Design the outer housing of a toy that shoots 40 mm balls. Origin on the table at the housing's axis, z up, balls leave toward -y.

- Below: it stands on a base along a wavy seam, z 16 to 26, radius 75 to 77 mm. Base posts end at z 66, at (-45, -24), (45, -24), (-50, 9) and (38.5, 36); 2.6 x 8 mm screws come up through 2 mm of plastic.
- Above: a lid with 1.8 mm walls, 120 mm wide at its top, z 137, and 124 mm at its edge, z 122.5, which dips to 112.5 front and rear. It fits over the housing and is held by the same screws at (0, ±54.5), z 127. Balls drop through at (0, -22).
- Shot: ball centre starts at (0, -22, 64) and rises at 22 to 28°.
- Rear: a sliding knob 17 x 8.5 mm at z 100 travels 4 mm; its switch lever ends at y 59. A plug with a 5.5 mm barrel, 12 mm long, enters at z 63; the socket's face is at y 66.4, and it takes 9.5 mm of the barrel.
- The mould may have two slides. 100,000 a year.

The openings lie on two opposite sides, so the two permitted slides are enough: one forms the port, the other both rear recesses. The piece is moulded in ABS with 2 mm walls. Its 8° taper joins the wide base to the narrower lid and releases easily from the mould.

The port is 45 mm wide, 2.5 mm clear on each side of the ball, and 57 mm high, centred at z 81. On a straight line at 28° the ball passes its upper edge with 0.7 mm to spare, so that edge sets the steepest shot. A low bead surrounds it.

A deck at z 127 carries the lid's screws and has a 56 mm hole for the balls. Four posts hang from it to z 66 and take the base's screws.

At the rear the wall is flattened inside and out round the knob and the plug. This gives the knob a flat track and brings the socket close enough for the plug to seat.

CAD program (CadQuery, mm):

```python
"""Shell."""

import math
import cadquery as cq

FINE_DRAFT = 0.6
CORNER_R, ROOT_R = 0.8, 0.5  # inside corners between walls, and roots of bosses and ribs
SCREW_L = 8
PILOT_D = 1.95
BOSS_D = 5.6
LID_Z = 137
LID_R = 60
TAPER = 8
WALL, SHELL_WALL, LAP_PLAY = 1.8, 2, 0.15
SEAM_Z, SEAM_FOUR_WAVES, SEAM_TWO_WAVES = 20.1, 3.6, 2.3
SKIRT_Z, SKIRT_DIP, SKIRT_DIP_RADII = 122.5, 10, (50, 105)
PORT_Z, PORT_W, PORT_H, PORT_EDGE, BEAD_W, BEAD_H = 81, 45, 57, 1, 2.4, 0.6
DECK_Z, DECK_HOLE_D = 127, 56
SHELL_POSTS = [(-45, -24), (45, -24), (-50, 9), (38.5, 36)]  # over the base's posts
POST_JOINT_Z = 66
SHELL_POST_D = 7
LID_SCREWS = [(0, -54.5), (0, 54.5)]
SWITCH_Z, RECESS_W, RECESS_H, RECESS_Y, RECESS_FLAT, RECESS_SWEEP = 100, 49, 16, 61.5, 30, 2.2
GRIP_RIBS, GRIP_RIB_X, GRIP_RIB_STEP, GRIP_RIB_SIZE = 6, 13, 1.5, (0.7, 10, 0.3)  # at each end of the recess
KNOB_W = 17
KNOB_H = 8.5
KNOB_PLAY = 0.3
OVERTRAVEL = 0.6
PAD_Y = 59.6
JACK_Z, JACK_RECESS_D, JACK_RECESS_Y, JACK_HOLE_D, JACK_PAD_Y = 63, 14.5, 68.2, 7, 66.9
COLUMN_Y = 21.5
PATH_R = 43.5
DROP_Y = COLUMN_Y - PATH_R
SLIDE_SWITCH_TRAVEL = 4  # travel from one position to the next


def tan(degrees):
    return math.tan(math.radians(degrees))


def polar(radius, degrees, start=(0, 0)):
    return (start[0] + radius * math.cos(math.radians(degrees)), start[1] + radius * math.sin(math.radians(degrees)))


def skin(z):
    """Radius of the housing's cone."""
    return LID_R + (LID_Z - z) * tan(TAPER)


def peg(at, root, tip, tip_d):
    """A round boss or core pin along z, narrowing from its root to its tip."""
    way, high = math.copysign(1, tip - root), abs(tip - root)
    root_r = tip_d / 2 + high * tan(FINE_DRAFT)
    return cq.Workplane(obj=cq.Solid.makeCone(root_r, tip_d / 2, high, cq.Vector(*at, root), cq.Vector(0, 0, way)))


def coved_post(at, root):
    """A post with a radius round its root, where it hangs from the deck."""
    wall = cq.Workplane("XY", origin=(*at, root)).rect(20, 20).extrude(5)
    post = wall.union(peg(at, root, POST_JOINT_Z, SHELL_POST_D))
    return post.edges("%CIRCLE").edges(">Z").fillet(ROOT_R).cut(wall)


def block(xs, ys, root, tip):
    (x0, x1), (y0, y1) = sorted(xs), sorted(ys)
    return (
        cq.Workplane("XY", origin=((x0 + x1) / 2, (y0 + y1) / 2, root))
        .rect(x1 - x0, y1 - y0)
        .extrude(tip - root, taper=FINE_DRAFT)
    )


def cone(inset, low, high):
    return cq.Workplane(
        obj=cq.Solid.makeCone(skin(low) - inset, skin(high) - inset, high - low, cq.Vector(0, 0, low), cq.Vector(0, 0, 1))
    )


def beside_seam(reach):
    """All that lies above (reach > 0) or below the wavy seam of shell and base."""
    rings = []
    for radius in (68, 100):
        points = [
            cq.Vector(
                *polar(radius, a),
                SEAM_Z + SEAM_FOUR_WAVES * math.cos(math.radians(4 * a)) + SEAM_TWO_WAVES * math.cos(math.radians(2 * a)),
            )
            for a in range(45, 405, 9)
        ]
        rings.append(cq.Edge.makeSpline(points, periodic=True, parameters=list(range(len(points) + 1))))
    return cq.Workplane(obj=cq.Solid.extrudeLinear(cq.Face.makeRuledSurface(*rings), cq.Vector(0, 0, reach)))


def below_skirt(drop=0):
    """All that lies under the lid's edge, which dips at the front and at the rear."""
    level, inner, outer = SKIRT_Z - drop, *SKIRT_DIP_RADII
    slope = math.degrees(math.acos(1 - SKIRT_DIP / (inner + outer)))
    x, z = polar(inner, slope - 90, (0, level - SKIRT_DIP + inner))
    end = polar(inner + outer, slope - 90)[0]
    return (
        cq.Workplane("XZ")
        .moveTo(-x, z)
        .threePointArc((0, level - SKIRT_DIP), (x, z))
        .tangentArcPoint((end, level), relative=False)
        .lineTo(105, level)
        .lineTo(105, -20)
        .lineTo(-105, -20)
        .lineTo(-105, level)
        .lineTo(-end, level)
        .tangentArcPoint((-x, z), relative=False)
        .close()
        .extrude(120, both=True)
    )


def recess_plan(y, level=80):
    """All outside the switch recess's floor: flat in the middle, swept back at both ends."""
    flat, end = RECESS_FLAT / 2, RECESS_W / 2 + 3
    sweep = RECESS_SWEEP * ((end - flat) / (RECESS_W / 2 - flat)) ** 2
    half_turn = math.atan2(sweep, end - flat)
    radius = (end - flat) / math.sin(2 * half_turn)
    mid_x, mid_y = polar(radius, 90 - math.degrees(half_turn), (flat, y - radius))
    return (
        cq.Workplane("XY", origin=(0, 0, level))
        .moveTo(-flat, y)
        .lineTo(flat, y)
        .threePointArc((mid_x, mid_y), (end, y - sweep))
        .lineTo(end, 80)
        .lineTo(-end, 80)
        .lineTo(-end, y - sweep)
        .threePointArc((-mid_x, mid_y), (-flat, y))
        .close()
    )


def window(width, height, z, start, end, draft=0):
    """A round-ended opening along y."""
    outline = cq.Workplane("XZ", origin=(0, start, z))
    if width == height:
        outline = outline.circle(width / 2)
    else:
        outline = outline.slot2D(max(width, height), min(width, height), 90 if height > width else 0)
    return outline.extrude(start - end, taper=draft)


def switch_recess():
    """With fine ribs across its floor at both ends."""
    wide, long, high = GRIP_RIB_SIZE
    places = [side * (GRIP_RIB_X + k * GRIP_RIB_STEP) for side in (-1, 1) for k in range(GRIP_RIBS)]
    over_ribs = recess_plan(RECESS_Y + high).extrude(40)
    ribs = (
        cq.Workplane("XZ", origin=(0, 63, SWITCH_Z))
        .pushPoints([(x, 0) for x in places])
        .slot2D(long, wide, 90)
        .extrude(6)
        .cut(over_ribs)
    )
    return (
        window(RECESS_W + 2, RECESS_H + 2, SWITCH_Z, 68, 57, 10)
        .intersect(recess_plan(RECESS_Y).extrude(40))
        .cut(ribs)
    )


def port_bead():
    """The rolled rim round the port."""
    return (
        cone(-BEAD_H, 40, 120)
        .intersect(window(PORT_W + 2 * BEAD_W, PORT_H + 2 * BEAD_W, PORT_Z, -52, -80))
        .faces("%CONE")
        .edges()
        .fillet(PORT_EDGE)
    )


def shell_outside():
    """The shell's outer shape, solid, and running on below the seam."""
    neck = cone(WALL + LAP_PLAY, 100, DECK_Z).edges(">Z").fillet(CORNER_R + WALL)  # neck under the lid
    port_rim = cq.selectors.BoxSelector(
        (-PORT_W / 2 - 0.5, -90, PORT_Z - PORT_H / 2 - 0.5),
        (PORT_W / 2 + 0.5, -55, PORT_Z + PORT_H / 2 + 0.5),
        boundingbox=True,
    )
    outside = (
        cone(0, 10, DECK_Z)
        .intersect(below_skirt())
        .union(neck)
        .union(port_bead())
        .cut(window(PORT_W, PORT_H, PORT_Z, -80, -50))
        .edges(port_rim)
        .fillet(PORT_EDGE)
        .cut(switch_recess())
        .cut(window(KNOB_W + SLIDE_SWITCH_TRAVEL + 2 * OVERTRAVEL, KNOB_H + KNOB_PLAY, SWITCH_Z, 70, PAD_Y - 2))
        .cut(window(JACK_RECESS_D + 2, JACK_RECESS_D + 2, JACK_Z, 73, JACK_RECESS_Y, 20))
        .cut(window(JACK_HOLE_D, JACK_HOLE_D, JACK_Z, 73, JACK_PAD_Y - 2))
        .cut(cq.Workplane("XY", origin=(0, DROP_Y, DECK_Z - 3)).circle(DECK_HOLE_D / 2).extrude(4))
    )
    for at in SHELL_POSTS:
        outside = outside.cut(peg(at, DECK_Z, POST_JOINT_Z + SCREW_L + 2.5, SHELL_POST_D - 2.8))
    for at in LID_SCREWS:
        outside = outside.cut(peg(at, DECK_Z, DECK_Z - SCREW_L - 1, PILOT_D))
    return outside


def shell_inside():
    """The room in the shell, round its posts and pads."""
    under = DECK_Z - WALL
    switch_pad_z = SWITCH_Z - RECESS_H / 2 - 2.5
    room = (
        cone(SHELL_WALL, 0, under)
        .intersect(below_skirt(SHELL_WALL))
        .union(cone(SHELL_WALL + WALL - 0.2, 100, under).edges(">Z").fillet(CORNER_R))
        .cut(recess_plan(PAD_Y - 0.2, under).extrude(switch_pad_z - under, taper=FINE_DRAFT))
        .cut(block((-10, 10), (JACK_PAD_Y - 0.15, 80), JACK_Z + 18, JACK_Z - JACK_RECESS_D / 2 - 1.5))
    )
    for at in SHELL_POSTS:
        room = room.cut(coved_post(at, under))
    for x, y in LID_SCREWS:
        room = room.cut(peg((x, y), under, DECK_Z - SCREW_L - 2.5, BOSS_D - 0.8))
        room = room.cut(block((-0.8, 0.8), (y, y * 1.12), under, DECK_Z - SCREW_L))
    for at in SHELL_POSTS:
        room = room.union(peg(at, POST_JOINT_Z, POST_JOINT_Z + SCREW_L + 1, PILOT_D))
    return room


shell = shell_outside().cut(shell_inside()).cut(beside_seam(-30))

result = shell
```
